A hollow-shaft encoder rides on a servo motor's shaft, and its body must be kept from turning while it follows up to 0.07 mm of run-out and small axial shifts. With the shaft's axis as datum, the motor's rear shield has two posts with M2.5 threads at x 0, y ±20.8 mm. The encoder has two 5 mm feet with M2 threads at x ±14.5, y 0, facing the posts' way, with their faces 0.3 mm to the rear of the posts' faces. The shaft's 6 mm tail turns through the middle. The side force on the encoder's bearings should stay under 5 N. The link must also earth the encoder's case and allow 2° of final angular setting each way. It has a 49.5 mm circle to lie in. Yearly need: 20,000.

A flat spring does all of this in one piece: stiff about the axis, soft across and along it. It is stamped from 0.3 mm hard 301 strip, which conducts, so it earths the case.

A slanted bar with a ring round the shaft floats between the feet and the posts. From each end of the bar one arm runs in x to a post's pad and one in y to a foot's pad. The arms are 0.7 mm wide, with about 9 and 12 mm free. Each pair bends like two guided beams, 2 x 12EI/L³, which gives roughly 55 and 25 N/mm. At 0.07 mm that is under 4 N. Against turning, the arms pull and push along their length, so the link is far stiffer that way.

The ring's 12 mm hole clears the shaft's tail by 3 mm. The post holes are slots 4 mm long, which allow ±0.75 mm at 20.8 mm radius, or 2° each way. Inside corners have 0.4 mm radii against fatigue.

The part in CadQuery (millimetres):

```python
"""Encoder flexure. A slanted bar floats on two pairs of slender arms, one giving in x and one in y: 25 and 55 N/mm across the shaft, 450 N m/rad about it."""

import math
import cadquery as cq

LEAD_IN = 0.4
CLEAR = {2: 2.4, 2.5: 2.9, 3: 3.4}
BOSS_R = 20.8
FLEXURE_T, FLEXURE_RING, FLEXURE_BAR, FLEXURE_PAD, FLEXURE_SLOT = 0.3, (6, 9.5), 3.2, 7, 4
FLEXURE_ARM, FLEXURE_KNEE = 0.7, 17
LUG_R = 14.5
LUG_D = 5


def is_corner(outline, edge):
    x, y, _ = edge.Center().toTuple()
    ways = [e.tangentAt(end) for e in outline for end in (0, 1) if (e.positionAt(end) - cq.Vector(x, y, 0)).Length < 0.001]
    return ways[0].cross(ways[1]).Length > 0.01


POSTS = [(0, BOSS_R), (0, -BOSS_R)]
LUGS = [(LUG_R, 0), (-LUG_R, 0)]

bar_length = 2 * math.hypot(LUG_R, FLEXURE_KNEE) + FLEXURE_BAR
bar_angle = math.degrees(math.atan2(FLEXURE_KNEE, LUG_R))

arms = (
    cq.Workplane("XY")
    .box(LUG_R, FLEXURE_ARM, FLEXURE_T, centered=(False, True, False))
    .translate((0, FLEXURE_KNEE, 0))
    .union(
        cq.Workplane("XY")
        .box(FLEXURE_ARM, FLEXURE_KNEE, FLEXURE_T, centered=(True, False, False))
        .translate((LUG_R, 0, 0))
    )
)
# pad on the shield's post
pad = (
    cq.Workplane("XY")
    .box(FLEXURE_PAD, FLEXURE_PAD, FLEXURE_T, centered=(True, False, False))
    .translate((0, FLEXURE_KNEE - FLEXURE_ARM / 2, 0))
)

flexure = (
    cq.Workplane("XY")
    .circle(FLEXURE_RING[1])
    .extrude(FLEXURE_T)
    .union(cq.Workplane("XY").slot2D(bar_length, FLEXURE_BAR, bar_angle).extrude(FLEXURE_T))
)
for angle in (0, 180):
    for piece in (arms, pad):
        flexure = flexure.union(piece.rotate((0, 0, 0), (0, 0, 1), angle))
# pads under the encoder's feet
flexure = flexure.union(cq.Workplane("XY").pushPoints(LUGS).circle(LUG_D / 2).extrude(FLEXURE_T))

outline = flexure.faces("<Z").edges().vals()
flexure = flexure.edges("|Z").filter(lambda e: is_corner(outline, e)).fillet(LEAD_IN)

flexure = (
    flexure
    .cut(cq.Workplane("XY").circle(FLEXURE_RING[0]).extrude(FLEXURE_T))
    .cut(cq.Workplane("XY").pushPoints(LUGS).circle(CLEAR[2] / 2).extrude(FLEXURE_T))
    # slots, for the last two degrees of the index
    .cut(cq.Workplane("XY").pushPoints(POSTS).slot2D(FLEXURE_SLOT, CLEAR[2.5]).extrude(FLEXURE_T))
)

result = flexure
```
